- End wall of a small folding crate. It swings up between two raised side walls, locks to both, and serves as a handle.
- Datum: middle of the hinge axis; x along it, y up, z outward, in mm.
- Base: axles 2 thick at x ±31, 14.4 free length; floor top y −1.5, but open right through under the axles, over their free length, at z −1.65 to 2.6; end-wall face z 2.6; rib top y 5. Folded: floor z −1.5, side rails |x| 42.1.
- Side walls: inner faces x ±42.3, tops y 52.3. Bosses reach x ±40.8 at y 44.3–50.5; ramps too, at y 38.3–42.8, steep backs at z −1.2.
- Their corner flanges: inner face z 4, 1 thick. Each has a window at y 31.3–42.3, from |x| 34.1 outward, edged by a bar to hold against spreading.
- Folded side walls: above z 6.5; their bosses and ramps above z 5.
- Load: 30 N lift. Must release inward at 5 to 15 N on the top edge.
- Damp use; 600,000 a year; moulds without moving cores.

Locking and releasing by hand, with no added pieces, calls for a spring in the wall itself. Polypropylene allows that, and the wall is injection moulded flat.

A slot frees an arm at each side, 2.1 mm thick and 16 mm from root to catch. The catch overlaps the ramp by 0.9 mm, which strains the arm by about 1.1 percent. Its lead is gentle for closing. Its back is steeper, yet still sloped, so a push releases it. The release force needs testing, because slack catches could let go below 5 N.

Beside each arm, a rigid lug enters the flange window and stands 0.2 mm behind the bar, so the side walls can't spread. It rises to z 6.2, just under the folded side walls.

The wall is 81 mm wide, to pass between the bosses. A hand opening of 55 × 16 mm takes the fingertips, with a 0.9 mm rim round its sides and bottom. Two clips carry the lift on jaws under the axles.

The part in FreeCAD (millimetres):

```python
"""Short wall."""

import FreeCAD as App
import Part
from FreeCAD import Vector
from math import radians, sin, sqrt, tan

RIB, EDGE_R, INSIDE_R, SLOT_W, SLOT_PITCH = 0.9, 0.3, 0.5, 3, 6.9
WALL = 1.2
DRAFT = 0.5
SHUT_OFF = 3
PLAY = 0.15
SIDE_PLAY = 0.2
LAP = RIB / 2  # how far a feature reaches into the one that carries it
BASE_L = 142
FLOOR_RIB_H = 2
FLOOR_TOP = FLOOR_RIB_H + WALL
LONG_X = 45.3
LONG_R = 3
NECK_Y = 2.9
KNUCKLE_R = 0.8
SHORT_Y, SHORT_R, SHORT_KNUCKLE, SHORT_PITCH, SHORT_AXLE, SHORT_WINDOW = 67.5, 1.5, 14, 62, 2, 4.5
LONG_Z = 14.2
SHORT_Z = FLOOR_TOP + SHORT_R
AXLE_PLAY = 0.1
BARB = 0.4
BARB_LEAD = 30
END_WALL_Y = BASE_L / 2 - RIB
SHORT_BACK = END_WALL_Y - PLAY - SHORT_Y
LENGTH = 145
WINDOW_Y0 = 21.3
WINDOW_Y1 = 33.3
WINDOW_Y = (WINDOW_Y0 + WINDOW_Y1) / 2
FLANGE_T = 1
FLANGE_REACH = 9.7
FLANGE_PLAY = 0.1
BAR_W = 1.5
FLANGE_X = LENGTH / 2 - FLANGE_T
BAR_TOP = BAR_W - LONG_R - FLANGE_REACH
SHORT_TOP, SHORT_EDGE, SHORT_SILL, SHORT_BAND = 52.3, 5.2, 1.1, 4.5
HAND_HALF, HAND_Y, HAND_SLANT_X, HAND_SLANT_Y, HAND_R = 27.7, 32, 4.8, 6.9, 1.2
SHORT_SLOTS, SHORT_SLOT_L, SHORT_SLOT_Y = 10, 21, 19
SHORT_HALF, SHORT_FACE = 40.5, FLANGE_X - FLANGE_PLAY - SHORT_Y
TIE_X, TIE_T, TIE_H, TIE_PLAY = LONG_X + BAR_TOP + SIDE_PLAY, 1.7, 2.3, 0.5
TIE_L, TIE_LEAD_W, TIE_LEAD_H = 9.5, 1.1, 0.9
ARM_T, ARM_R, ARM_ROOT, ARM_TIP = 2.1, 1.1, 24.5, WINDOW_Y1 + LONG_Z - SHORT_Z
CATCH_H, CATCH_L, CATCH_Z, CATCH_BACK, CATCH_LAND, CATCH_LEAD = 1.2, 3.5, -0.3, 1.1, 0.4, 3

ORIGIN, X_AXIS, Z_AXIS = Vector(0, 0, 0), Vector(1, 0, 0), Vector(0, 0, 1)


def inset(corners, d):
    """Counterclockwise corners (x, y, radius) moved inward by d. Sharp corners stay sharp."""
    points = [Vector(x, y, 0) for x, y, r in corners]
    moved = []
    for i, (x, y, r) in enumerate(corners):
        a = (points[i] - points[i - 1]).normalize()
        b = (points[(i + 1) % len(points)] - points[i]).normalize()
        turn = a.cross(b).z
        p = points[i] + (b - a) * (d / turn)
        if r:
            r = r - d if turn > 0 else r + d
        moved.append((p.x, p.y, r))
    return moved


def outline(corners, z):
    """A closed wire round the corners (x, y, radius) at this height."""
    points = [Vector(x, y, z) for x, y, r in corners]
    bends = []
    for i, (x, y, r) in enumerate(corners):
        p = points[i]
        if not r:
            bends.append((p, None, p))
            continue
        a = (points[i - 1] - p).normalize()
        b = (points[(i + 1) % len(points)] - p).normalize()
        half = a.getAngle(b) / 2
        reach = r / tan(half)
        middle = p + (a + b).normalize() * (r / sin(half) - r)
        bends.append((p + a * reach, middle, p + b * reach))
    edges = []
    for i, (start, middle, end) in enumerate(bends):
        edges.append(Part.LineSegment(bends[i - 1][2], start).toShape())
        if middle:
            edges.append(Part.Arc(start, middle, end).toShape())
    return Part.Wire(edges)


def prism(corners, z, height, draft=DRAFT):
    """A solid from z up, or down if the height is negative, that narrows by the draft."""
    far = inset(corners, abs(height) * tan(radians(draft)))
    return Part.makeLoft([outline(corners, z), outline(far, z + height)], True, True)


def slot(length, width):
    """The outline of a slot along X, centred on the origin."""
    x, r = (length - width) / 2, width / 2
    a, b, c, d = Vector(-x, -r, 0), Vector(x, -r, 0), Vector(x, r, 0), Vector(-x, r, 0)
    return Part.Wire([
        Part.LineSegment(a, b).toShape(),
        Part.Arc(b, Vector(x + r, 0, 0), c).toShape(),
        Part.LineSegment(c, d).toShape(),
        Part.Arc(d, Vector(-x - r, 0, 0), a).toShape(),
    ])


def edges_at(shape, z):
    """The edges that lie at this height."""
    return [e for e in shape.Edges if all(abs(v.Z - z) < 1e-4 for v in e.Vertexes)]


def symmetric(right):
    """A closed outline from the points of its right half, bottom to top."""
    return right + [(-x, y, r) for x, y, r in reversed(right)]


def pair(x0, x1, y0, y1, r):
    """A rounded rectangle and its twin on the other side of the Y axis."""
    return [[(a, y0, r), (b, y0, r), (b, y1, r), (a, y1, r)] for a, b in ((x0, x1), (-x1, -x0))]


def hand(top):
    """The outline of the hand opening, up to this height."""
    return symmetric([
        (HAND_HALF - HAND_SLANT_X, HAND_Y, HAND_R),
        (HAND_HALF, HAND_Y + HAND_SLANT_Y, HAND_R),
        (HAND_HALF, top, HAND_R),
    ])


def ridge(y, length, *profile):
    """A ridge along Y with this XZ profile, centred at y."""
    points = [Vector(px, y - length / 2, pz) for px, pz in profile]
    return Part.Face(Part.makePolygon(points + points[:1])).extrude(Vector(0, length, 0))


def barb_depth(axle):
    """How far under the axis the barb's ledge lies: its edge is on the bore."""
    return sqrt((axle / 2 + AXLE_PLAY) ** 2 - (axle / 2 - BARB) ** 2)


def knuckle(length, axle, window, back, inner, edge, back_r, heel_r):
    """A clip on a neck of three ribs, open toward the wall's inner face. Its jaw springs aside to let the axle past the barb.
    On a standing wall the jaw carries the base, and the closed back takes a push inward."""
    bore, tip, ledge = axle / 2 + AXLE_PLAY, axle / 2 - BARB, barb_depth(axle)
    plan = symmetric([(length / 2, -back, KNUCKLE_R), (length / 2, edge + LAP, 0)])
    body = prism(plan, 0, back)
    body = body.fuse(body.mirror(ORIGIN, Z_AXIS))

    def side(y, z):
        return Vector(-length, y, z)

    def line(a, b):
        return Part.LineSegment(side(*a), side(*b)).toShape()

    def arc(a, b, c):
        return Part.Arc(side(*a), side(*b), side(*c)).toShape()

    k = sqrt(0.5)
    heel, foot = (heel_r - back, -inner), (edge + LAP, -inner)
    head, crown = (edge + LAP, back), (back_r - back, back)
    back_top, back_low = (-back, back - back_r), (-back, heel_r - inner)
    profile = Part.Wire([
        line(heel, foot),
        line(foot, head),
        line(head, crown),
        arc(crown, (back_r - back - k * back_r, back - back_r + k * back_r), back_top),
        line(back_top, back_low),
        arc(back_low, (heel_r - back - k * heel_r, heel_r - inner - k * heel_r), heel),
    ])
    mouth = Part.Wire([
        line((-bore, -back), (-bore, 0)),
        arc((-bore, 0), (0, bore), (bore, 0)),
        line((bore, 0), (bore, -back)),
        line((bore, -back), (-bore, -back)),
    ])
    through = Vector(2 * length, 0, 0)
    body = body.common(Part.Face(profile).extrude(through)).cut(Part.Face(mouth).extrude(through))

    # The barb is formed through the window over it
    opening = symmetric([(window / 2, -bore, 0), (window / 2, bore, 0)])
    body = body.cut(prism(opening, 0, back, -SHUT_OFF))
    lead = (inner - ledge - EDGE_R) * tan(radians(BARB_LEAD))
    points = [
        Vector(LAP - window / 2, y, z)
        for y, z in [(tip, -ledge), (tip, -ledge - EDGE_R), (tip + lead, -inner), (NECK_Y, -inner), (NECK_Y, -ledge)]
    ]
    barb = Part.Face(Part.makePolygon(points + points[:1])).extrude(Vector(window - 2 * LAP, 0, 0))
    body = body.fuse(barb)
    for cell in pair(WALL / 2, length / 2 - WALL, NECK_Y, edge, EDGE_R):
        body = body.cut(prism(cell, back, -(back + inner - WALL)))
    return body


inner, thick, band, relief = -SHORT_R, SHORT_R + SHORT_FACE, SHORT_TOP - SHORT_BAND, TIE_X + TIE_T

# Panel and hand opening; a spring arm is cut free at each side
panel = symmetric([
    (SHORT_HALF, SHORT_EDGE, INSIDE_R),
    (SHORT_HALF, ARM_TIP, INSIDE_R),
    (SHORT_HALF - ARM_T, ARM_TIP, INSIDE_R),
    (SHORT_HALF - ARM_T, ARM_ROOT, ARM_R),
    (relief, ARM_ROOT, ARM_R),
    (relief, ARM_TIP + WALL, INSIDE_R),
    (SHORT_HALF, ARM_TIP + WALL, INSIDE_R),
    (SHORT_HALF, SHORT_TOP, INSIDE_R),
])
wall = prism(panel, inner, thick)
wall = wall.cut(prism(hand(band), SHORT_FACE, -thick))

# Field and the cells of the posts; a rim stays round the hand opening
rim = inset(hand(SHORT_TOP), -RIB)
field = symmetric([
    (TIE_X, SHORT_EDGE + SHORT_SILL, INSIDE_R),
    (TIE_X, band, INSIDE_R),
    (rim[1][0], band, INSIDE_R),
    rim[1],
    rim[0],
])
cells = [
    field,
    *pair(relief, SHORT_HALF - RIB, SHORT_EDGE + SHORT_SILL, ARM_ROOT - TIE_T, INSIDE_R),
    *pair(relief, SHORT_HALF - RIB, ARM_TIP + WALL + RIB, SHORT_TOP - RIB, INSIDE_R),
]
for cell in cells:
    pocket = prism(cell, SHORT_FACE, WALL - thick)
    wall = wall.cut(pocket.makeFillet(EDGE_R, edges_at(pocket, inner + WALL)))
wall = wall.makeFillet(EDGE_R, edges_at(wall, SHORT_FACE))

# Slots
cutter = Part.Face(slot(SHORT_SLOT_L, SLOT_W)).extrude(Vector(0, 0, WALL))
cutter = cutter.rotated(ORIGIN, Z_AXIS, 90)
for i in range(SHORT_SLOTS):
    x = (i - (SHORT_SLOTS - 1) / 2) * SLOT_PITCH
    wall = wall.cut(cutter.translated(Vector(x, SHORT_SLOT_Y, inner)))
slot_box = App.BoundBox(
    WALL - TIE_X, SHORT_SLOT_Y - SHORT_SLOT_L / 2, inner + WALL - 0.1,
    TIE_X - WALL, SHORT_SLOT_Y + SHORT_SLOT_L / 2, inner + WALL + 0.1,
)
wall = wall.makeFillet(EDGE_R, [e for e in wall.Edges if slot_box.isInside(e.CenterOfMass)])

# Top band cored from the inside
core_w, core_h = SHORT_BAND - 2 * WALL, thick - WALL
narrowing = 2 * core_h * tan(radians(DRAFT))
core = Part.makeLoft([
    slot(2 * TIE_X, core_w),
    slot(2 * TIE_X - narrowing, core_w - narrowing).translated(Vector(0, 0, core_h)),
], True, True)
core = core.makeFillet(INSIDE_R, edges_at(core, core_h))
wall = wall.cut(core.translated(Vector(0, SHORT_TOP - SHORT_BAND / 2, inner)))

# Catches on the arms
tip, root = SHORT_HALF + CATCH_H, SHORT_HALF - PLAY
catch = ridge(ARM_TIP - TIE_PLAY - CATCH_L / 2, CATCH_L,
              (root, CATCH_Z - CATCH_BACK), (tip, CATCH_Z), (tip, CATCH_Z + CATCH_LAND), (root, CATCH_Z + CATCH_LEAD))
wall = wall.fuse(catch).fuse(catch.mirror(ORIGIN, X_AXIS))

# Tie lugs: their slopes draw the long walls in by their bars before the catches click
top = SHORT_FACE + TIE_H
lug = ridge(WINDOW_Y + LONG_Z - SHORT_Z, TIE_L, (TIE_X, SHORT_FACE - LAP), (relief, SHORT_FACE - LAP),
            (relief, top), (TIE_X + TIE_LEAD_W, top), (TIE_X, top - TIE_LEAD_H))
lug = lug.makeFillet(SIDE_PLAY, edges_at(lug, top))
wall = wall.fuse(lug).fuse(lug.mirror(ORIGIN, X_AXIS))

# Knuckles: their round backs stand against the base's end walls
clip = knuckle(SHORT_KNUCKLE, SHORT_AXLE, SHORT_WINDOW, SHORT_BACK, SHORT_R, SHORT_EDGE, SHORT_BACK, EDGE_R)
for x in (-SHORT_PITCH / 2, SHORT_PITCH / 2):
    wall = wall.fuse(clip.translated(Vector(x, 0, 0)))

result = wall.removeSplitter()
Part.show(result)
```
